The front outer cover of a delivery robot's arched upper body closes it from 461 mm above the floor, where the body below has radius 168, up to a hood whose edge is at 1,034, some 234 mm ahead of the centre; 2,000 a year, with no fasteners to be seen from outside. In mm from the centre, with heights from the floor, 3.5 mm screws come forward through an inner liner at x ±78, heights 714, 860 and 933, frame brackets 215 ahead have 7.7 mm holes at x ±24, heights 681 and 903, and 15.9 mm upright legs stand at x ±72, 106 ahead, screwed down from above, once the cover is on, over studs that end at height 479.6. A face housing sits on the front, 242 ahead, with screws from behind at x ±54, heights 1,005 and 1,021, and its cables need a way through; a matching rear cover meets this one at the sides of the foot.

Hidden fastening shapes the inside of this cover. It is a 3 mm ABS moulding, drawn straight forward. Six drafted bosses reach back to the liner and take its screws. Four pegs with conical tips enter the frame brackets and carry the cover while the screws go in; at 7.2 mm they have half a millimetre of play.

At the foot two tabs, 26 mm wide, reach in to the legs, which pin them through 16.5 mm holes. These are drilled after moulding, because they lie across the draw.

The face housing needs a flat seat on a bulging wall, so a drafted plateau stands there, 130 mm wide. A notch, 76 mm wide and open at the top edge, lets the cables through and lets the cover come away from them. At one side of the foot a 5 mm tongue goes behind the rear cover, which keeps the two edges flush.

The model, in build123d:

```python
"""Front skin."""

import functools
import math
from bisect import bisect
from itertools import accumulate
from build123d import *

WALL = 3
SEAM = 0.8
DRAFT, BOSS_DRAFT = 1, 0.6
BOSSES = {2.2: (4.6, 1.7), 2.9: (6, 2.3), 3.5: (7.2, 2.8)}  # screw: outside and pilot hole at the boss's end
SIDES = (1, -1)
AHEAD = (0, -1, 0)
BACK = (0, 1, 0)
NECK_Z, NECK_R = 461, 168
BELLY_Z, BELLY_R, BELLY_FULLNESS = 855, 247, 2.4
CHIN_POWER, DOME_POWER = 4.2, 3.2
TOP_Z, HOOD_Z = 1176, 1034
RIM_X, RIM_Z, RIM_SWEEP, RIM_TAPER = 114, 465, 640, 4
THROAT_Y, THROAT_Z, THROAT_FLOOR, THROAT_ROOF = 207, 832, 493, 1140
THROAT_FULLNESS, THROAT_DRAFT = (3.4, 3.6), 2
FLARE_X, FLARE_RUN, FLARE = 70, 48, (7, 2, 13.5)  # growth at the walls, the floor and the roof
LINER_SCREW_X, LINER_SCREW_Z = 78, (714, 860, 933)
LINER_HOLE = 3.8
TONGUE_L = 5
TONGUE = (3.3, 4.7)
SKIN_TAB_Z, SKIN_TAB_W, SKIN_TAB_HOLE = 481, 26, 16.5  # an upright leg pins each tab, above the stud that it screws on to
SKIN_PEG_X = 24
SKIN_PEG_LEAD = 1.5
POD_SCREWS = [(side * 54, z) for side in SIDES for z in (1005, 1021)]
POD_SEAT_Y, POD_NOTCH = -242, (76, 989)  # width and foot of the notch
POD_SEAT = (-POD_SEAT_Y, 130, 995, 1031, 9)  # face, width, foot, top and corner radius
TRAY_T = 10
TRAY_TOPS = (698, 920)
PIN_FLAT = 7
PIN_Z = [top - TRAY_T - PIN_FLAT for top in TRAY_TOPS]
LOW_PIN_X, LOW_PIN_Y = 72, 106
TAB_W = 16
TAB_T = 3
TAB_LAP = 8
BAR = 15.875
BAR_Y = 226.5
BRACKET_T = 3.42
BRACKET_BACK = BAR_Y - BAR / 2
BRACKET_Y = BRACKET_BACK - BRACKET_T


def sin(degrees):
    return math.sin(math.radians(degrees))


def cos(degrees):
    return math.cos(math.radians(degrees))


def tan(degrees):
    return math.tan(math.radians(degrees))


def corners(x, y):
    return [(x, y), (-x, y), (-x, -y), (x, -y)]


def across(y):
    """A plane at y with x to the right and z upward; it faces the front."""
    return Plane.XZ.offset(-y)


def peg(at, way, d, length, draft=0.0):
    """A round pin from a point along a way, which grows by its draft."""
    if not draft:
        return Solid.make_cylinder(d / 2, length, Plane(at, z_dir=way))
    return Solid.make_cone(d / 2, d / 2 + length * tan(draft), length, Plane(at, z_dir=way))


def boss(at, way, screw, length):
    """A drafted boss from its free end toward the wall, cored right through for a thread-forming screw."""
    outside, pilot = BOSSES[screw]
    return peg(at, way, outside, length, BOSS_DRAFT) - peg(at, way, pilot, length, -BOSS_DRAFT)


def block(x, y, z):
    """A box between pairs of coordinates."""
    return Solid.make_box(abs(x[1] - x[0]), abs(y[1] - y[0]), abs(z[1] - z[0]), Plane((min(x), min(y), min(z))))


def rounded_outline(plane, width, height, radius, lift=0.0):
    outline = Face.make_rect(width, height, plane.shift_origin(plane.from_local_coords((0, lift))))
    return outline.fillet_2d(radius, outline.vertices()).outer_wire()


def oval(turn, fullness):
    """A point of the unit superellipse: fullness 2 is a circle, more is squarer."""
    size = (abs(cos(turn)) ** fullness + abs(sin(turn)) ** fullness) ** (-1 / fullness)
    return size * cos(turn), size * sin(turn)


def closed_curve(points):
    return Wire([Edge.make_spline(points, periodic=True, parameters=list(range(len(points) + 1)))])


def even_rows(fine, count, inset):
    """Rows (across, up, ...) at even steps along a finely drawn outline, moved to its left by inset."""
    run = [0, *accumulate(math.dist(a[:2], b[:2]) for a, b in zip(fine, fine[1:]))]
    rows = []
    for k in range(count):
        reach = run[-1] * k / (count - 1)
        i = min(bisect(run, reach), len(fine) - 1)
        a, b, step = fine[i - 1], fine[i], run[i] - run[i - 1]
        u, v, *rest = (p + (q - p) * (reach - run[i - 1]) / step for p, q in zip(a, b))
        rows.append((u - inset * (b[1] - a[1]) / step, v + inset * (b[0] - a[0]) / step, *rest))
    return rows


@functools.cache
def barrel(inset=0.0):
    fine = []
    for z in range(NECK_Z - 15, BELLY_Z):
        chin = ((BELLY_Z - z) / (BELLY_Z - NECK_Z)) ** CHIN_POWER
        fine.append((BELLY_R - (BELLY_R - NECK_R) * chin, z, BELLY_FULLNESS - (BELLY_FULLNESS - 2) * chin))
    for k in range(870):
        r, z = oval(k / 10, DOME_POWER)
        fine.append((BELLY_R * r, BELLY_Z + (TOP_Z - BELLY_Z) * z, BELLY_FULLNESS))
    rows = even_rows(fine, 26, inset)
    return Solid.make_loft([closed_curve([Vector(*(r * v for v in oval(45 + 15 * k, n)), z) for k in range(24)]) for r, z, n in rows])


@functools.cache
def between_rims(inset=0.0):
    """All that lies between the two side faces, which sweep outward at the bottom."""
    heights = [4 * 1.01**k for k in range(530)]
    fine = [(RIM_X + RIM_SWEEP / h - RIM_TAPER * (h / (TOP_Z - RIM_Z)) ** 3, RIM_Z + h) for h in heights]
    edge = [(x, z) for x, z in even_rows(fine, 60, inset)]
    with BuildPart() as slab:
        with BuildSketch(Plane.XZ):
            with BuildLine():
                Spline(edge)
                Polyline(edge[-1], (-edge[-1][0], edge[-1][1]))
                Spline([(-x, z) for x, z in edge])
                Polyline((-edge[0][0], edge[0][1]), (-edge[0][0], NECK_Z - 80), (edge[0][0], NECK_Z - 80), edge[0])
            make_face()
        extrude(amount=BELLY_R + 90, both=True)
    return slab.part


def throat_sizes(x, outset=0.0):
    """Half length, floor and roof of the opening at x."""
    draft, flare = abs(x) * tan(THROAT_DRAFT), max(abs(x) - FLARE_X, 0) / FLARE_RUN
    wall, floor, roof = (draft + grow * flare**2 + outset * math.hypot(1, 2 * grow * flare / FLARE_RUN) for grow in FLARE)
    return THROAT_Y + wall, THROAT_FLOOR - floor, THROAT_ROOF + roof


def throat_point(x, turn, outset=0.0):
    half, floor, roof = throat_sizes(x, outset)
    y, z = oval(turn, THROAT_FULLNESS[sin(turn) < 0])
    return Vector(x, half * y, THROAT_Z + z * (roof - THROAT_Z if z > 0 else THROAT_Z - floor))


def throat_y(x, z, outset=0.0):
    half, floor, roof = throat_sizes(x, outset)
    power = THROAT_FULLNESS[z < THROAT_Z]
    return half * (1 - ((z - THROAT_Z) / ((roof if z > THROAT_Z else floor) - THROAT_Z)) ** power) ** (1 / power)


@functools.cache
def throat(outset=0.0):
    return Solid.make_loft([closed_curve([throat_point(x, 90 + 7.5 * k, outset) for k in range(48)]) for x in range(0, 217, 18)])


def wall_screws(places):
    """Head and way of countersunk screws in the throat's two walls, from their x and z."""
    return [(Vector(x, end * (throat_y(x, z) + 0.3), z), Vector(0, end, 0)) for end in SIDES for x, z in places]


def liner_screws():
    """The screws in the +x half of the liner that hold the skins."""
    return wall_screws([(LINER_SCREW_X, z) for z in LINER_SCREW_Z])


def skin_peg(x, z):
    """It enters a hole in a tray bracket, led in by its cone."""
    outside, core = BOSSES[3.5]
    lead = Solid.make_cone(outside / 2, outside / 2 - SKIN_PEG_LEAD, SKIN_PEG_LEAD, Plane((x, BRACKET_Y, z), z_dir=AHEAD))
    return boss((x, BRACKET_Y, z), BACK, 3.5, 40).fuse(lead - peg((x, BRACKET_Y, z), AHEAD, core, SKIN_PEG_LEAD))


def skin_bosses():
    """Four pegs, and a boss behind each screw of the liner, whose end follows the liner's back."""
    left = [skin_peg(SKIN_PEG_X, z) for z in PIN_Z] + [boss(at + way, way, 3.5, 38) - throat(WALL) for at, way in liner_screws() if way.Y > 0]
    return left + [each.mirror(Plane.YZ) for each in left]


def flat_seat(sizes, inset=0.0):
    """A drafted plateau for the face housing, drawn at +y before the skin is turned round."""
    y, width, foot, top, radius = sizes
    return Solid.make_loft([rounded_outline(across(y - inset - run), width - 2 * inset + run / 10, top - foot - 2 * inset + run / 10, radius - inset, (top + foot) / 2) for run in (0, 24)], ruled=True)


def screw_tab(x, y, z, way, seat, width=TAB_W):
    """A drafted tab that runs from beyond its leg's hole along way (1 or -1 in y) into a wall. Its underside is at z at a distance seat from the hole's middle."""
    lean, sections = tan(BOSS_DRAFT), []
    for run in (-width / 2, 72):
        low, high = z + lean * (seat - run), z + TAB_T + lean * (run - TAB_LAP / 2)
        sections.append(rounded_outline(across(y + way * run).shift_origin((x, y + way * run, (low + high) / 2)), width + 4 * lean * run, high - low, 0.5))
    return Solid.make_loft(sections, ruled=True)


def tab_holes(d, places, z):
    """Drilled after moulding, so that they are closed all round."""
    return upright_holes(d, places, z - 1, z + TAB_T + 1)


def foot_tongue():
    """Where the skins meet under the rim, each has a tongue behind the other on one side. It runs out into the wall."""
    def section(y, outer, inner):
        return Wire.make_polygon([(end.X + WALL - depth, y, end.Z) for depth, pair in ((outer, ends), (inner, ends[::-1])) for end in pair])

    ends = [barrel(WALL).find_intersection_points(Axis((0, 0, z), (1, 0, 0)))[-1][0] for z in (NECK_Z + 1, NECK_Z + 7)]
    (outer, inner), lean, run = TONGUE, tan(DRAFT), 40
    tongue = Solid.make_loft([section(SEAM / 2, outer, inner), section(SEAM / 2 - TONGUE_L, outer + lean * TONGUE_L, inner - lean * TONGUE_L)], ruled=True)
    root = Solid.make_loft([section(SEAM / 2, WALL / 2, inner), section(run, WALL / 2, inner + lean * run)], ruled=True)
    return tongue.fuse(root & barrel(WALL / 2))


def plain_skin(seat):
    """The rear skin; the front one is the same, turned round, with another seat."""
    with BuildPart() as skin:
        add([barrel(), flat_seat(seat)])
        add(block((-300, 300), (SEAM / 2, 300), (NECK_Z, HOOD_Z - SEAM / 2)), mode=Mode.INTERSECT)
        add(barrel(WALL).fuse(flat_seat(seat, WALL)) - skin_bosses(), mode=Mode.SUBTRACT)
        add(between_rims(WALL + SEAM), mode=Mode.INTERSECT)
        add([foot_tongue()] + [screw_tab(x, y, SKIN_TAB_Z, 1, 0, SKIN_TAB_W) & barrel(WALL / 2) for x, y in POSTS[:2]])
    return skin.part


def front_skin_moulding():
    with BuildPart() as skin:
        add(plain_skin(POD_SEAT).rotate(Axis.Z, 180))
        add([peg((x, POD_SEAT_Y, z), BACK, LINER_HOLE, 2 * WALL) for x, z in POD_SCREWS], mode=Mode.SUBTRACT)
        with BuildSketch(across(-BELLY_R - 5)):  # way for the face's cables
            with Locations((0, HOOD_Z)):
                RectangleRounded(POD_NOTCH[0], 2 * (HOOD_Z - POD_NOTCH[1]), 6)
        extrude(amount=-40, mode=Mode.SUBTRACT)
    return skin.part


def upright_holes(d, places, low=-300, high=300):
    return [peg((x, y, low), (0, 0, 1), d, high - low) for x, y in places]


POSTS = corners(LOW_PIN_X, LOW_PIN_Y)  # the upright legs

with BuildPart() as skin:
    add(front_skin_moulding())
    add(tab_holes(SKIN_TAB_HOLE, POSTS[2:], SKIN_TAB_Z), mode=Mode.SUBTRACT)

result = skin.part
```
